The toy robot needs a left hand: a fixed ornamental claw that a three-year-old will pull, chew and lean on.

It is caught between the two halves of the forearm. Measured from the front of the catching groove, along the forearm: the groove runs back 1.7 mm and is 30 mm across; in front of it the sleeve's bore is 27 mm and 1.85 long. A key 2.4 mm wide stands in the groove on the side away from the body, in to a radius of 13.6, so that the hand can't turn. Behind the groove a rib leaves 24.4 mm free.

Fingers may reach 20 mm forward; with more, a raised arm would touch walls sooner. Take 30 N at a fingertip, in any direction. Nothing may be sharp or come off. 60,000 left hands a year.

With the arm closed round it, a flange holds the hand without a screw or glue that could fail. The flange is 29.4 mm across and 1.4 thick, and a 3 mm notch takes the key.

Palm and four fingers are one hollow ABS shell, open at the back, with a wall of 1.6 mm. Solid fingers over 8 mm thick would sink and cool slowly. The fingers reach 14 to 16 mm forward and end in 3.4 mm rounds, so they are blunt. With the whole 16 mm as lever, 30 N gives 480 N mm; even the slim section near the tip, 8.2 mm outside and 5 inside, sees only about 10 MPa.

The fingers lean inward by 2 degrees and taper toward their tips, so they still leave the mould straight. It parts at the flange and needs no slide. The gate sits on a flat, 0.4 mm deep, in the flange's edge, where its mark can't touch the groove.

The model, in OpenSCAD:

```openscad
// Left claw.

$fn = 96;

THIN = 1.6;  // wall of the shell
GATE_FLAT = 0.4;
CUFF_BORE = 13.5;
CLAW_FLANGE = 14.7;
CLAW_KEY = 3;
FINGERS = [[38, 15], [100, 15], [172, 16], [287, 14]];  // angle from the top toward the outside, length
FINGER_PITCH = 7.9;
FINGER_R = 4.1;

FLANGE_T = 1.4;
ARC_STEPS = 12;
eps = 0.1;

function heading(a, b) = atan2(b[1] - a[1], b[0] - a[0]);

// The arc that rounds corner b of an anticlockwise outline, between a and c.
function fillet(a, b, c) =
    let (
        r = b[2],
        start = heading(a, b),
        turn = heading(b, c) - start,
        inward = start + turn / 2 + 90,
        centre = [b[0], b[1]] + r / cos(turn / 2) * [cos(inward), sin(inward)]
    )
    [for (i = [0:ARC_STEPS])
        let (t = start - 90 + turn * i / ARC_STEPS)
        centre + r * [cos(t), sin(t)]];

function outline(points) =
    [for (i = [0:len(points) - 1])
        each points[i][2] > 0
            ? fillet(points[i - 1], points[i], points[i + 1])
            : [[points[i][0], points[i][1]]]];

// A body of revolution from corners [radius, height, fillet] that start and end on its axis; it can be inset.
module turned(profile, inset = 0) {
    half = outline(profile);
    rotate_extrude()
        intersection() {
            offset(delta = -inset)
                union() {
                    polygon(half);
                    mirror([1, 0]) polygon(half);
                }
            translate([0, -50]) square([50, 100]);
        }
}

// Palm and fingers along z, from the front of the flange; +x is outward and +y up.
module claw_form(inset) {
    turned([
        [0, -4, 0],
        [CUFF_BORE - 0.15, -4, 0],
        [CUFF_BORE - 0.35, 6, 6],
        [6, 10, 8],
        [0, 10, 0]
    ], inset);

    for (f = FINGERS)
        rotate([0, 0, 90 - f[0]])
            translate([FINGER_PITCH, 0, 0])
                rotate([0, -2, 0])
                    turned([
                        [0, 0.5, 0],
                        [FINGER_R + 0.9, 0.5, 0],
                        [FINGER_R, f[1], FINGER_R - 0.7],
                        [0, f[1], 0]
                    ], inset);
}

difference() {
    union() {
        intersection() {
            claw_form(0);
            translate([0, 0, -FLANGE_T / 2]) cylinder(r = 20, h = 30);
        }
        translate([0, 0, -FLANGE_T]) cylinder(r = CLAW_FLANGE, h = FLANGE_T);
    }

    claw_form(THIN);

    // key notch
    translate([CUFF_BORE - 0.1, -CLAW_KEY / 2, -FLANGE_T - eps])
        cube([4, CLAW_KEY, FLANGE_T + 2 * eps]);

    // gate flat
    translate([-CLAW_FLANGE, -CLAW_FLANGE - 1, -2])
        cube([2 * CLAW_FLANGE, 1 + GATE_FLAT, 3]);
}
```
